- Rear corner post of a sweeper's cab, from the foot of the side frame to the roof.
- Datum: the foot. The roof sheet rests at 1,640 mm.
- Along the side it meets a sill from 0 to 120 mm, a waist rail from 700 to 750 and a head rail from 1,465 to 1,640. These are all 50 mm thick.
- Across the back it meets rails 50 mm deep at 700 to 750 and 1,465 to 1,640.
- Side and rear glass seal against rails and post, so their outer faces must be flush within about 2 mm. The side closes in toward the front by 2.3 degrees.
- With the roof pushed sideways by 12 kN, each corner post takes up to 3 kN.
- Outdoors. 300 a year.

Between the waist and head rails the post stands free for 715 mm. Held at both ends, it sees 3,000 N × 715/2 = 1.07 kN m. A 50 × 50 × 3 mm hollow section has a modulus of about 7.8 cm³, so the stress is 138 MPa. In S355 that leaves more than half of the yield stress in hand.

A square section also bends equally well in both directions, and its 50 mm faces lie flush with the side rails and within about 2 mm of the rear ones, for the glass seals.

The post runs the full 1,640 mm in one piece, and the rails butt against it. That needs two square saw cuts and no drilling. It is welded into the cab frame and then painted.

The model, in CadQuery:

```python
"""Rear post."""

import cadquery as cq

CAB_H = 1640
POST = 50


def box_tube(length, w, h, wall):
    """Hollow section along x, w wide in y and h high in z."""
    outer = cq.Workplane("YZ").rect(w, h).extrude(length).edges("|X").fillet(2 * wall)
    inner = (
        cq.Workplane("YZ")
        .rect(w - 2 * wall, h - 2 * wall)
        .extrude(length)
        .edges("|X")
        .fillet(wall)
    )
    return outer.cut(inner)


result = box_tube(CAB_H, POST, POST, 3)
```
